This part closes the rear of a contactor's body and backs up its magnet core. Positions in mm from the panel plane (z=0) and the body's centre.
- Body: recess 66.9×44.5, 3.5 deep, leading to a room 64.6×42.6. Four columns on 54×32 end at z 16, with 2.4 pilot holes to z 27.5 for 2.9×13 tapping screws, heads 5.5.
- Core: back face 56×16 at z 4.8. It can leap 1.2 forward and must stay roughly centred.
- Two rubber buffers, 6×16×2, lie behind the core at x ±23.5. Each closing brings a blow of about 160 N.
- Two coil terminal towers, 13 wide, end at z 8.5, at x −13.4 above and 13.4 below. They need backing at |y| 21.3–23.7 against a screwdriver's thrust; slots 13.5 wide in the body's wall give access.
- The panel may be uneven; the cover mustn't touch it.
- 300,000 a year, in air of 40 °C.

The cover has to pass a hammering load into four screws without leaning on the panel. It is moulded in flame-retardant glass-filled PA6 and parted at its flat back.

The 3 mm plate starts at z 0.3, clear of the panel. Four bosses, about 10 mm across, run to z 16 and are the only seats on the body, so the plate's rim never decides how the cover sits. Screw heads are sunk to z 13.5, which leaves 2.5 mm of floor under each head and 10.5 mm of screw in the column.

The buffers lie in pockets 0.5 mm deep, close to the bosses. A low wall round the core rises to z 6.4; the core's back reaches z 6.0 at full leap, so it can't climb out. The wall's inner faces slope 15° as a lead-in.

Two tongues reach z 8.5 and carry the towers when a terminal screw is driven.

The part in build123d (millimetres):

```python
"""Cover. Closes the rear, carries the core's rubber buffers and backs the coil's terminal towers"""

from build123d import *

BODY_H = 47.5
EASE = 0.3  # the nest's foot is this much longer and wider than the core, whose play at z 4.8 is 1.1 in all
ROOM_H = 42.6
COVER_W, COVER_H, COVER_Z, FLOOR_Z = 66.4, 44, 0.3, 3.3  # the cover stands clear of the panel
COVER_SCREWS = (54, 32)
BOSS = 10
BOSS_Z = 16
SINK = 13.5
IRON_W = 56
STACK = 16
CORE_Z = 4.8
RUBBER_W, RUBBER_T, RUBBER_X, NEST_WALL, NEST_H = 6, 2, 23.5, 1.5, 1.6
TOWER_X = -13.4
TOWER_W = 13
TOWER_Z = 8.5
ENDS = (Rot(0, 0, 0), Rot(0, 0, 180))  # line side above, load side below
UP = (Align.CENTER, Align.CENTER, Align.MIN)
DOWN = (Align.CENTER, Align.CENTER, Align.MAX)
CUT = Mode.SUBTRACT


def opposed(x, y=0, z=0):
    """A place and its twin half a turn round the magnet's axis."""
    return [end * Pos(x, y, z) for end in ENDS]


with BuildPart() as cover:
    with BuildSketch(Plane.XY.offset(COVER_Z)):
        RectangleRounded(COVER_W, COVER_H, 1)
    extrude(amount=FLOOR_Z - COVER_Z, taper=1)
    with BuildSketch(Plane.XY.offset(FLOOR_Z)):  # nest, with a lead-in
        RectangleRounded(IRON_W + 2 * (EASE + NEST_WALL), STACK + 2 * (EASE + NEST_WALL), NEST_WALL)
    extrude(amount=CORE_Z + NEST_H - FLOOR_Z, taper=1)
    with BuildSketch(Plane.XY.offset(FLOOR_Z)):
        Rectangle(IRON_W + EASE, STACK + EASE)
    extrude(amount=CORE_Z + NEST_H - FLOOR_Z, taper=-15, mode=CUT)
    with Locations(*opposed(RUBBER_X, 0, CORE_Z)):
        Box(RUBBER_W + 0.2, STACK + 0.2, RUBBER_T, align=DOWN, mode=CUT)
    with BuildSketch(Plane.XY.offset(COVER_Z)):  # tongues bear on the towers and take the screwdriver's thrust
        with Locations(*opposed(TOWER_X, (BODY_H + ROOM_H) / 4)):
            Rectangle(TOWER_W, (BODY_H - ROOM_H) / 2)
    extrude(amount=TOWER_Z - COVER_Z, taper=1)
    with Locations((0, 0, COVER_Z)), GridLocations(*COVER_SCREWS, 2, 2):
        Cone(BOSS / 2 + 0.1, BOSS / 2 - 0.2, BOSS_Z - COVER_Z, align=UP)
        Cone(3.35, 3.1, SINK - COVER_Z, align=UP, mode=CUT)
        Cylinder(3.4 / 2, BOSS_Z, align=UP, mode=CUT)

result = cover.part
```
